The base of a 650 g classroom rover carries everything else. Datum: centre of the deck's top, 31 above the floor; x forward, y left, in mm.
- Cover: rim 132×104, R7; six 4 mm pegs, 7 long, at x −53.5, −0.5, 52.5, y ±48. The corner ones have notches 0.65 deep, outward along x, 1.5 below the deck. It must hold 10 N upward yet lift off by hand.
- Gearmotors, 12×10: axle x −40.5, z −9.5; M2.5 bracket screws x −51, −30, y ±40.7, z −6.
- Board stack: M2.5 feet x −19.5 and 29.5, y 18.75 and −32.25, ending at z −14.5; cells, 40×78 about x 5, reach z −17.4; button and charging socket on the left edge, x 6 to 24.
- Caster plate, 11×40×1: top z −4, x 56; M3 screws y ±16.
- Battery holder: M2.5 screws x −59, y ±14.
- Leads: each motor's pass up through the deck at x −40.5, y ±19; the AA battery lead is held by a 2.5 mm cable tie at x −43, y 0.

150 a year.

The cover needs a flat seat and the motors need faces at a set height, so I print the chassis in PLA, deck down, with the motor pads facing up. That way up the pit's floor is a roof 55 mm across with four bosses hanging from it, so the pit is printed over support, and the bosses' faces are cleaned before the feet go on.

The plate is 3 mm thick. A pit, 55 x 81 mm inside and 20.5 deep outside, takes the cells and still clears the floor by 10.5 mm. Four bosses in it meet the feet, counterbored from below for the screw heads.

The cover's springs are cut into the plate, where they bend along the layers. Each finger is 24 mm long and tapers from 2.65 to 2.1 mm, with a flared root. Its nose overlaps the peg by 0.55 mm. I estimate 3.6 N each, so 14 N for four pulled evenly, against the 10 N asked. The middle peg holes are 4.5 mm and locate the cover; the corner holes are 4.9 mm, so they don't fight them.

Each motor pad has a seat 12.5 mm wide and 1.5 deep that keys the gearbox. The caster's plate lies in a pocket, and its screws pass slots that take other hole pitches.

The model, in CadQuery:

```python
"""Chassis."""

import math
import cadquery as cq

DECK_Z = 31
WHEEL_D = 43
AXLE_X, AXLE_Z = -40.5, WHEEL_D / 2
SIDES = (1, -1)  # left, right
SLIDE_PLAY = 0.25
PILOT_M25 = 2.0
CLEAR_M25 = 2.9
CLEAR_M3 = 3.6
BODY_L, BODY_W, CORNER_R = 132, 104, 7
NOTCH_X = 14.8
NOTCH_W = 23.6
PEG_X = -0.5
PEG_PITCH = 53
PEG_Y = 48
PEG_D = 4
PEG_PLACES = [(PEG_X + k * PEG_PITCH, side * PEG_Y) for k in (-1, 0, 1) for side in SIDES]
PEG_FLOAT = 0.45
PEG_ROOT = 0.3
DETENTS = [(x, y, math.copysign(1, x), math.copysign(1, y)) for x, y in PEG_PLACES if x != PEG_X]  # place, and the ways outward
DETENT_L, DETENT_ROOT, DETENT_TIP, DETENT_NOSE, DETENT_SLOT = 24, 2.65, 2.1, 3, 1.45
FLARE_L, FLARE_W, FLARE_R = 2.5, 1, 7  # the peg also bends the finger up and down, so its root flares into the plate
DETENT_GRIP = 0.55
DETENT_LAND = 0.6
DETENT_INNER = 0.8
PLATE_T = 3
PIT_X, PIT_L, PIT_W, PIT_DEPTH, PIT_WALL, PIT_R = 5, 59, 85, 20.5, 2, 2
BUTTON_GAP_W, BUTTON_GAP_DEPTH = 11, 10
FOOT_BOSS_D, FOOT_BOSS_H, HEAD_BORE_D, HEAD_BORE_DEPTH = 8.8, 6, 5.6, 3
SPACER_FRONT_X, SPACER_W, SPACER_T = 63, 47, 4.5
CASTER_SLOT_L = 7  # takes casters with other hole pitches
PAD_T, PAD_L, PAD_INNER_Y, PAD_STEP_Y, PAD_NECK_L = 3, 29.5, 27, 44.5, 25
GUARD_T, GUARD_DEPTH, GUARD_OUTER_Y = 2, 12.5, 51
WIRE_SLOT_Y, WIRE_SLOT = 19, (13, 6)
TIE_X, TIE_BRIDGE, TIE_SLOT = -43, 3, (3.2, 2)  # anchor for the AA lead
TAB_Y = 14
TAB_SCREW = 7
MOTOR_W = 12
MOTOR_T = 10
BRACKET_LIP = 0.8
EAR_PITCH = 21
EAR_BACK = 10.5
MOTOR_Y = BODY_W / 2 - BRACKET_LIP
CASTER_PLATE_X, CASTER_PLATE, CASTER_PLATE_Z, CASTER_PLATE_T, CASTER_SCREW_Y = 56, (11, 40), 26, 1, 16
PI_L = 85
PI_W = 56
PORT_OVERHANG = 2.5
CARD_OVERHANG = 2
HOLE_PITCH = (58, 49)
STACK_MID = ((PI_L + PORT_OVERHANG - CARD_OVERHANG) / 2, PI_W / 2)  # card and ports clear the middle pegs alike
FOOT_HOLES = [(x, STACK_MID[1] + side * HOLE_PITCH[1] / 2) for x in (24, 75) for side in SIDES]


def block(xs, ys, zs):
    """A box between two values of each of x, y and z."""
    spans = (xs, ys, zs)
    return cq.Workplane("XY").box(*(abs(span[1] - span[0]) for span in spans)).translate(tuple(sum(span) / 2 for span in spans))


def about(middle, width):
    return middle - width / 2, middle + width / 2


def stack(z):
    """The board stack's frame at a height: from the boards' rear left corner, x runs to the right and y forward."""
    return cq.Workplane(cq.Plane((PIT_X - STACK_MID[1], STACK_MID[0], z), (0, -1, 0), (0, 0, 1)))


def detent_profile(x, y, fore):
    """A detent's nose beside the peg at x, y, with ramps of 45 degrees."""
    tip, root = PEG_D / 2 - DETENT_GRIP, PEG_D / 2 + PEG_FLOAT
    return (
        cq.Workplane(cq.Plane((x, y, -PLATE_T / 2), (fore, 0, 0), (0, -fore, 0)))
        .polyline([(tip, -DETENT_LAND / 2), (root, tip - root - DETENT_LAND / 2), (root, root - tip + DETENT_LAND / 2), (tip, DETENT_LAND / 2)])
        .close()
    )


under, pit_rear, pit_front = -PLATE_T, *about(PIT_X, PIT_L)
chassis = cq.Workplane("XY").rect(BODY_L, BODY_W).extrude(-PLATE_T).edges("|Z").fillet(CORNER_R)

# Pit for the lithium cells, with four counterbored bosses for the board stack
pit = (
    block((pit_rear, pit_front), about(0, PIT_W), (-PIT_DEPTH, 0))
    .edges("|Z").fillet(PIT_R)
    .faces("<Z").edges().chamfer(0.5)
)
chassis = chassis.union(pit)
chassis = chassis.cut(block(about(PIT_X, PIT_L - 2 * PIT_WALL), about(0, PIT_W - 2 * PIT_WALL), (PIT_WALL - PIT_DEPTH, 0)))
feet = stack(-PIT_DEPTH).pushPoints(FOOT_HOLES)
chassis = chassis.union(feet.circle(FOOT_BOSS_D / 2).extrude(FOOT_BOSS_H))
chassis = chassis.cut(feet.circle(CLEAR_M25 / 2).extrude(FOOT_BOSS_H))
chassis = chassis.cut(feet.circle(HEAD_BORE_D / 2).extrude(HEAD_BORE_DEPTH))

# Notch in the left edge, and a gap in the pit's wall for the power button
notch, notch_ys = about(NOTCH_X, NOTCH_W), (PIT_W / 2 - PIT_WALL, BODY_W / 2)
chassis = chassis.cut(block(notch, notch_ys, (under, 0)))
chassis = chassis.cut(block((notch[0], notch[0] + BUTTON_GAP_W), notch_ys, (-BUTTON_GAP_DEPTH, 0)))

# Caster spacer, with a pocket for the caster's plate and two slots for its screws
chassis = chassis.union(block((pit_front, SPACER_FRONT_X), about(0, SPACER_W), (under - SPACER_T, under)))
chassis = chassis.cut(
    block(
        about(CASTER_PLATE_X, CASTER_PLATE[0] + 2 * SLIDE_PLAY),
        about(0, CASTER_PLATE[1] + 2 * SLIDE_PLAY),
        (under - SPACER_T, CASTER_PLATE_Z + CASTER_PLATE_T - DECK_Z),
    )
)
chassis = (
    chassis.pushPoints([(CASTER_PLATE_X, side * CASTER_SCREW_Y) for side in SIDES])
    .slot2D(CASTER_SLOT_L, CLEAR_M3, 90)
    .cutBlind(-PLATE_T - SPACER_T)
)

# Motor pads, each with a seat that keys the gearbox, two pilot holes and a guard wall in front
for side in SIDES:
    chassis = (
        chassis
        .union(block((pit_rear - PAD_L, pit_rear), (side * PAD_INNER_Y, side * PAD_STEP_Y), (under - PAD_T, under)))
        .union(block((pit_rear - PAD_NECK_L, pit_rear), (side * PAD_STEP_Y, side * GUARD_OUTER_Y), (under - PAD_T, under)))
        .union(block((pit_rear - GUARD_T, pit_rear), (side * (PIT_W / 2 - PIT_R / 4), side * GUARD_OUTER_Y), (-GUARD_DEPTH, under)))
        .union(block((pit_rear - GUARD_T / 2, pit_rear + PIT_WALL), (side * (PIT_W / 2 - PIT_R), side * PIT_W / 2), (-GUARD_DEPTH, under)))
        .cut(block(about(AXLE_X, MOTOR_W + 2 * SLIDE_PLAY), (side * PAD_INNER_Y, side * GUARD_OUTER_Y), (under - PAD_T, AXLE_Z + MOTOR_T / 2 - DECK_Z)))
        .pushPoints([(x, side * (MOTOR_Y - EAR_BACK)) for x in about(AXLE_X, EAR_PITCH)])
        .hole(PILOT_M25, PLATE_T + PAD_T)
    )

# Through the plate: peg holes, wire slots, slots for a cable tie, screws of the rear holder
chassis = (
    chassis
    .pushPoints([(AXLE_X, side * WIRE_SLOT_Y) for side in SIDES]).slot2D(*WIRE_SLOT).cutBlind(-PLATE_T)
    .pushPoints([(TIE_X, y) for y in about(0, TIE_BRIDGE + TIE_SLOT[1])]).rect(*TIE_SLOT).cutBlind(-PLATE_T)
    .pushPoints([(TAB_SCREW - BODY_L / 2, side * TAB_Y) for side in SIDES]).hole(CLEAR_M25, PLATE_T)
)
for x, y in PEG_PLACES:
    radius = PEG_D / 2 + (SLIDE_PLAY if x == PEG_X else PEG_FLOAT)  # the middle pair locates the shell
    chassis = chassis.pushPoints([(x, y)]).cskHole(2 * radius, 2 * (radius + PEG_ROOT), 90, PLATE_T)

# Detents: a slot round each finger, which lies along the layers, with a flared root and a nose on its tip
face, end, knee = PEG_D / 2 + PEG_FLOAT, DETENT_NOSE / 2, FLARE_L - DETENT_L
finger = ((face - FLARE_W, -DETENT_L), (face, knee), (face, end), (face + DETENT_TIP, end), (face + DETENT_ROOT, knee), (face + DETENT_ROOT + FLARE_W, -DETENT_L))
room = ((face + DETENT_ROOT + DETENT_SLOT, -DETENT_L), (face + DETENT_ROOT + DETENT_SLOT, end + DETENT_SLOT / 2), (DETENT_INNER, end + DETENT_SLOT / 2), (DETENT_INNER, -DETENT_L))
for x, y, fore, side in DETENTS:
    slot = (
        cq.Workplane("XY")
        .polyline([(x + fore * u, y + side * v) for u, v in finger + room])
        .close()
        .extrude(-PLATE_T)
        .edges("|Z")
        .filter(lambda e: abs(e.Center().y - (y + side * knee)) < 0.01)
        .fillet(FLARE_R)
    )
    nose = detent_profile(x, y, fore).extrude(DETENT_NOSE / 2, both=True)
    chassis = chassis.cut(slot).union(nose)

result = chassis
```
